- Forms the seat for a hardened pad on which a battery pallet rests, at a corner of a welded frame.
- Below: a post of 60 x 60 x 4 mm square tube, its top 697 mm above the floor.
- Above: the pad, 80 mm diameter, its underside at 714 mm. One central M10 screw holds it and reaches 15 mm below it.
- All four corners of the frame must lie in one plane, though welding pulls them out of it.
- Load: up to 2.6 kN straight down.
- Indoor use on a driverless vehicle.
- 200 a year.

The pad is wider than the post, so the load has to step inward from 80 to 60 mm. I use a plate 90 mm square. It supports the whole pad and stands 15 mm outside the tube all round, which leaves a clear ledge for the fillet weld.

Its 17 mm thickness fills the height between post and pad. The M10 thread runs right through, so the screw's 15 mm find full engagement. At 2.6 kN the bending over the tube's walls is slight, and S235 is enough.

The blank is laser cut from 20 mm plate with 5 mm corners and tumbled. The top is faced down to the 17 mm and the thread tapped only after the frame is welded, in one setting with the other corners; faced beforehand, the seats would tilt as the welds shrink.

The model, in CadQuery:

```python
"""Corner plate, as finished; z = 0 is its underside, on the post's top, 697 mm above the floor."""

import cadquery as cq

CORNER_PLATE_W = 90
CORNER_PLATE_T = 17

width = CORNER_PLATE_W
radius = 5
hole = 10
thickness = CORNER_PLATE_T

result = (
    cq.Workplane("XY")
    .rect(width, width)
    .extrude(thickness)
    .edges("|Z")
    .fillet(radius)
    .faces(">Z")
    .workplane()
    .hole(hole)
)
```
